- A soft gripper's palm has a silicone block in its middle. This part gives the block a rigid hold on the seat below.
- Datum: the seat's two pads, at z 0; y runs across the palm.
- Pads: 9 (x) x 6.5 mm, at y ±6.5. An M3 screw stands 5 mm up through each.
- The block is moulded round this part. Its faces are 8.3 mm from the middle in x at z 0, and 6.2 mm at z 15. Its top is at z 20.
- Two air passages, 10 mm wide, run through the block along x at y ±17.5, z 12.35.
- Load: 12 N along x, at z 105, either way.
- 10 a year.

The load tilts the part with 12 N x 105 mm = 1.26 N m. Soft silicone can't take a screw, so this is a solid ASA print with two heat-set M3 inserts in its foot. Tilting about the pads' edge, 4.5 mm from the screws, pulls them with 280 N, or 140 N each.

It tapers from 10 mm at the foot to 6 mm at the crest, as the block does, so silicone covers both flanks all the way up. At 15 mm high it has tall flanks to pass the moment into the block. Its length of 22 mm stops 1.5 mm short of the air passages.

It is printed on its foot, so the moment pulls across the layers. Above the insert holes the section is 8.4 mm thick, and counting only 14 mm of its length gives less than 8 MPa. The eyes leave less, 10 mm of length and 7.1 mm of thickness: if the whole moment came in above them, 12 N x 94 mm would give 14 MPa there. Well-printed ASA holds some 25 MPa across its layers.

Two eyes, 6 x 4 mm, go through near the crest. The silicone cures through them and can't pull off. The outer edges above the foot are rounded to 1 mm, so they don't cut into the silicone. The eyes' rims are drawn sharp: round them to 0.5 mm with a file before the block is moulded.

CAD program (CadQuery, mm):

```python
"""Palm core. The seat's pads, z 0 in the brief, are at z = CORE_Z = 56.15 here."""

import cadquery as cq

BOND = 0.15  # bond line between silicone pieces
LEAD = 0.5  # half the radius of the rounded edges
SEAT_SCREW_Y = 6.5
CORE, CORE_H, CORE_EYE = (10, 6, 22), 15, (6, 4)  # the rigid core of the middle wedge: foot, crest, length; the silicone cures through its eyes
PALM_Z = 54.5
FABRIC_T = 0.3
PALM_LAYER = 0.6  # a silicone layer of the palm's skin; thinner ones don't fill its mould
PALM_SKIN = 2 * PALM_LAYER + FABRIC_T
INSERT_HOLE_L = 6
INSERT = (3, 4, 5)
SIDES = (1, -1)
CORE_Z = PALM_Z + PALM_SKIN + BOND


def make_core():
    """Stands in the middle wedge and takes the hand's tilting moment on its flanks."""
    foot, crest, long = CORE
    core = (
        cq.Workplane("XZ")
        .polyline([(-foot / 2, CORE_Z), (foot / 2, CORE_Z), (crest / 2, CORE_Z + CORE_H), (-crest / 2, CORE_Z + CORE_H)])
        .close()
        .extrude(long / 2, both=True)
        .edges("not <Z")
        .fillet(2 * LEAD)
    )
    eyes = (
        cq.Workplane("YZ")
        .pushPoints([(s * long / 4, CORE_Z + CORE_H - CORE_EYE[1]) for s in SIDES])
        .slot2D(*CORE_EYE)
        .extrude(foot, both=True)
    )
    return (
        core.cut(eyes)
        .faces("<Z")
        .workplane(origin=(0, 0, CORE_Z))
        .pushPoints([(0, s * SEAT_SCREW_Y) for s in SIDES])
        .hole(INSERT[1], INSERT_HOLE_L)
    )


result = make_core()
```
